We need the front and two sides of a 6.7 kg transformer box, which also hang it on a wall in the rain; its weight acts 65 mm out. Heights are from the box's underside, depths from the wall. One person hangs it on No. 10 or M5 pan-head screws (heads up to 9.5 mm). A back panel 118.6 mm wide fits between the sides, its rear face at depth 12.2. A cap, 121.6 mm wide inside, reaches down to height 141.2, and its bends begin at 154.8; its front skirt's inner face is at depth 117.9. Behind depth 12.2 nothing may rise above 141.2. The cover's floor meets the lower edges at height 1.2, and an M4 screw enters each side at depth 63.5, height 9.5. Each side must offer closed 22.2 and 28.2 mm conduit entries between heights 9 and 53. Width limit 175 mm; 4,000 a year.

One sheet can be front, sides and mounting flanges at once, so no weld carries the weight from the walls to the flanges. I punch and bend it from 1.2 mm DC01 steel and paint it after welding. That thickness makes the walls 121 mm wide outside, leaving 0.3 mm to the cap on each side.

The flanges bring the width to 157.2 mm. Each has two keyholes, 111.5 mm apart: a 10.3 mm eye for the head and a 5.5 mm slot rising 7.7 mm. The 66 N weight pulls the upper pair of screws with about 66 x 65 / 130 = 33 N, which is little for this sheet.

The walls stop at 154.8, where the cap's bends begin, and the flanges, like everything behind depth 12.2, stop at 141.2. Each side has one knockout of each size, centred at height 31 and pushed 0.9 mm inward, so a blow opens it. The 5 mm screw holes give the M4 screws some play.

The part in OpenSCAD (millimetres):

```openscad
// Body. Front, sides and the two mounting flanges in one sheet.

$fn = 96;

WIDTH = 157.2;
DEPTH = 119.1;
HEIGHT = 157.2;
T = 1.2;  // sheet
BEND_R = 1.2;  // its inside radius
BEND = T + BEND_R;  // from an outer face to the start of the flat
SLIP_PLAY = 0.4;
BODY_W = 121;
BODY_Z = T;  // the walls end on the cover's floor
SKIRT = 16;
BACK_Y = 12.2;  // air gap behind the back panel
SIDE_X = BODY_W / 2 - T;  // inner face of a side
FRONT_Y = DEPTH - T - SLIP_PLAY;
FLANGE_TOP = HEIGHT - SKIRT;
WALL_TOP = HEIGHT - BEND;
EYE_D = 10.3;
SLOT_W = 5.5;
SLOT_RISE = 7.7;
KEY_X = 70.3;
KEY_Z = [11.5, 123];
HALF_INCH = 22.2;
THREE_QUARTER = 28.2;
KNOCKOUTS = [[THREE_QUARTER, 87], [HALF_INCH, 45]];  // size and y, in each side
KNOCKOUT_Z = 31;
SHEAR = 0.9;
SCREW_HOLE = 5;
SCREW_Y = 63.5;
SCREW_Z = 9.5;
eps = 0.01;

function arc(centre, r, from, to, steps = 24) =
    [for (i = [0:steps])
        let (a = from + (to - from) * i / steps)
        centre + r * [cos(a), sin(a)]];

// Right half of the bent sheet, seen from above; it runs just past the middle.
module folded() {
    front_bend = [SIDE_X - BEND_R, FRONT_Y - BEND];
    flange_bend = [SIDE_X + BEND, BEND];
    polygon(concat(
        [[-eps, FRONT_Y]],
        arc(front_bend, BEND, 90, 0),
        arc(flange_bend, BEND_R, 180, 270),
        [[WIDTH / 2, T], [WIDTH / 2, 0]],
        arc(flange_bend, BEND, 270, 180),
        arc(front_bend, BEND_R, 0, 90),
        [[-eps, FRONT_Y - T]]
    ));
}

module keyhole() {
    circle(d = EYE_D);
    hull() {
        circle(d = SLOT_W);
        translate([0, SLOT_RISE]) circle(d = SLOT_W);
    }
}

module half_body() {
    difference() {
        union() {
            translate([0, 0, BODY_Z])
                linear_extrude(WALL_TOP - BODY_Z) folded();
            // slugs are parted but for one tie; drawn hanging all round
            for (k = KNOCKOUTS)
                translate([BODY_W / 2, k[1], KNOCKOUT_Z])
                    rotate([0, -90, 0]) cylinder(d = k[0], h = T + SHEAR);
        }

        // the cap rests on these shoulders
        translate([0, -eps, FLANGE_TOP])
            cube([WIDTH / 2 + eps, BACK_Y + eps, SKIRT]);

        for (z = KEY_Z)
            translate([KEY_X, T + eps, z])
                rotate([90, 0, 0]) linear_extrude(T + 2 * eps) keyhole();

        for (k = KNOCKOUTS)
            translate([BODY_W / 2, k[1], KNOCKOUT_Z])
                rotate([0, -90, 0])
                    translate([0, 0, -eps]) cylinder(d = k[0], h = SHEAR + eps);

        translate([BODY_W / 2 + eps, SCREW_Y, SCREW_Z])
            rotate([0, -90, 0]) cylinder(d = SCREW_HOLE, h = T + 2 * eps);
    }
}

union() {
    half_body();
    mirror([1, 0, 0]) half_body();
}
```
